- Ties two corner blocks of a vacuum gripper's frame together, so that the cups stay at their spacing.
- Datum: midway between the cup axes, which are 640 mm apart.
- Each block has a slot 25.4 mm high and 25.2 mm deep, open to the outside. Its closed end lies 312.5 mm from the datum.
- One 4.8 mm screw crosses each slot's height, 274 mm from the datum and 12.7 mm from the slot's back wall.
- Load: 200 N along the bar, or a 200 N knock at its middle.
- The frame hangs at the end of a long arm, so mass counts most.
- Rain, sun and rough handling.
- Two in each gripper, 40 a year.

Mass decides this one. A square tube of 25 mm with 2 mm walls fills the slots, weighs 0.31 kg and bends far less than a flat bar of the same weight. A solid 25 mm bar would weigh 1.05 kg.

A knock at the middle gives 200 × 548 / 4 / 1,308 = 21 MPa between the screws, well within 6063-T6. Along the bar, 200 N on two 2 mm walls presses the screw with about 10 MPa.

The tube is sawn to 624 mm, half a millimetre short of the slot at each end, so the screws set the spacing and not the saw cut. A 5.5 mm hole near each end goes through both walls and is drilled in a jig, because the two hole centres hold the frame square. Anodising protects the bare metal.

The part in CadQuery (millimetres):

```python
"""Short tie."""

import cadquery as cq

CUP_WIDTH = 640
TIE = 25
TUBE_WALL = 2
TIE_SHORT = 8
TIE_SCREW = 46
CLEAR = {3: 3.4, 4: 4.5, 5: 5.5, 6: 6.6, 8: 9, 10: 11, 12: 13.5, 16: 17.5, 20: 22}

span = CUP_WIDTH
inside = TIE - 2 * TUBE_WALL

tube = (
    cq.Workplane("YZ")
    .rect(TIE, TIE)
    .rect(inside, inside)
    .extrude(span / 2 - TIE_SHORT, both=True)
)

screws = (
    cq.Workplane("XY", origin=(0, 0, -TIE / 2))
    .pushPoints([(s * (span / 2 - TIE_SCREW), 0) for s in (1, -1)])
    .circle(CLEAR[5] / 2)
    .extrude(TIE)
)

result = tube.cut(screws)
```
